Wheels of this kind carry a crawler on the inside of its rubber tracks and also hold up the upper run; a chassis has 20, so 20,000 are made a year. The axis lies 75 mm above the rubber. From the wheel's inner face, which runs 3 mm beside steel guide teeth, the rubber's flat path extends 41 mm outward and the track's edge lies at 71 mm. Inside go two taper roller bearings of 47 mm outside diameter and 15 mm width, a 47 x 7 mm seal at the inner face, and a 47 mm grease cap that enters 7 mm and stands out 18.5 mm. One wheel may carry 3.2 kN, and a skid turn pushes its tread sideways with 4 kN. Grit and washing water are constant.

At 20,000 a year a sand-casting pattern pays for itself, and iron wears well against gritty rubber. The casting has a 150 mm rim 38 mm wide, which stays on the flat path, and a 52 mm hub, so the cap ends just inside the track's edge.

A side push of 4 kN at 75 mm radius is 300 N m. The 7 mm web carries it with six ribs, 6 mm thick, and six windows between them save iron. Walls lean 2° from the web so that the pattern draws, and the roots are rounded at 3 mm.

Only the tread, end faces and bore need turning. The two bearing seats are 46.98 mm, a press fit, and they stop against a 6 mm shoulder of 41 mm bore, which holds the outer rings apart. The same two bores take the seal at one end and the cap at the other.

The part in OpenSCAD (millimetres):

```openscad
/* Road wheel. */

$fn = 144;

WHEEL_D = 150;
WHEEL_W = 38;
WHEEL_RIM_T = 8;
WHEEL_HUB_D = 64;
WHEEL_HUB_L = 52;
WHEEL_WEB_Z = 4;
WHEEL_WEB_T = 7;
WHEEL_RIBS = 6;
WHEEL_RIB_T = 6;
WHEEL_RIB_Z = 26;
WHEEL_BLEND = 3;
WHEEL_BEARING = [25, 47, 15, 15, 11.5, 5.2];  // 32005, back to back, so that they take the guide teeth's side push 29 mm apart
WHEEL_CONE_Z = 8;
WHEEL_SHOULDER_D = 41;  // between the two cups
WHEEL_SHOULDER_L = 6;
WHEEL_LEAD = 0.8;
WHEEL_CHAMFER = 1;
DRAFT = 2;
TIGHT = 0.02;  // N7 bearing seats in iron
WHEEL_CUP_Z = [WHEEL_CONE_Z + WHEEL_BEARING[2], WHEEL_CONE_Z + WHEEL_BEARING[2] + WHEEL_SHOULDER_L];
WHEEL_SEAT_R = (WHEEL_BEARING[1] - TIGHT) / 2;
eps = 0.01;

r = WHEEL_D / 2;
inside = r - WHEEL_RIM_T;
hub = WHEEL_HUB_D / 2;
web = WHEEL_WEB_Z + WHEEL_WEB_T;
slope = tan(DRAFT);


// Rounds the inner corners of a section.
module blend(radius) {
    offset(r = -radius, $fn = 32) offset(delta = radius) children();
}


// Both bearing seats, each from its mouth to the shoulder.
module bore_section() {
    mouth_r = WHEEL_SEAT_R + WHEEL_LEAD / 2;
    shoulder_r = WHEEL_SHOULDER_D / 2;
    polygon([
        [-1, -eps], [mouth_r, -eps], [mouth_r, 0],
        [WHEEL_SEAT_R, WHEEL_LEAD], [WHEEL_SEAT_R, WHEEL_CUP_Z[0]], [shoulder_r, WHEEL_CUP_Z[0]],
        [shoulder_r, WHEEL_CUP_Z[1]], [WHEEL_SEAT_R, WHEEL_CUP_Z[1]], [WHEEL_SEAT_R, WHEEL_HUB_L - WHEEL_LEAD],
        [mouth_r, WHEEL_HUB_L], [mouth_r, WHEEL_HUB_L + eps], [-1, WHEEL_HUB_L + eps]
    ]);
}


// Rim, web and hub, with draft from the web's back.
module wheel_section() {
    c = WHEEL_CHAMFER;
    difference() {
        blend(WHEEL_BLEND) polygon([
            [0, 0], [hub + 2 - WHEEL_WEB_Z / 2, 0], [hub + 2, WHEEL_WEB_Z],
            [inside - 2, WHEEL_WEB_Z], [inside - 2 + WHEEL_WEB_Z / 2, 0],
            [r - c, 0], [r, c], [r, WHEEL_W - c], [r - c, WHEEL_W],
            [inside + slope * (WHEEL_W - web), WHEEL_W], [inside, web],
            [hub + 1, web], [hub + 1 - slope * (WHEEL_HUB_L - web), WHEEL_HUB_L], [0, WHEEL_HUB_L]
        ]);
        bore_section();
    }
}


module rib() {
    root = WHEEL_RIB_T / 2;
    top = root - slope * (WHEEL_RIB_Z - web);
    foot = root + WHEEL_BLEND + 1;
    translate([hub - 2, 0, 0]) rotate([90, 0, 90])
        linear_extrude(inside - hub + 4)
            blend(WHEEL_BLEND) polygon([
                [foot, web - 1], [foot, web - 0.2], [root, web - 0.2], [top, WHEEL_RIB_Z],
                [-top, WHEEL_RIB_Z], [-root, web - 0.2], [-foot, web - 0.2], [-foot, web - 1]
            ]);
}


module window() {
    radius = round((inside - hub) * 0.6) / 2;
    flare = 2 * slope;
    translate([(hub + 1 + inside) / 2, 0, WHEEL_WEB_Z - eps])
        cylinder(h = WHEEL_WEB_T + 2 * eps, r1 = radius - flare * eps, r2 = radius + flare * (WHEEL_WEB_T + eps), $fn = 96);
}


difference() {
    union() {
        rotate_extrude() wheel_section();
        for (i = [0 : WHEEL_RIBS - 1])
            rotate([0, 0, i * 360 / WHEEL_RIBS]) rib();
    }
    for (i = [0 : WHEEL_RIBS - 1])
        rotate([0, 0, (i + 0.5) * 360 / WHEEL_RIBS]) window();
}
```
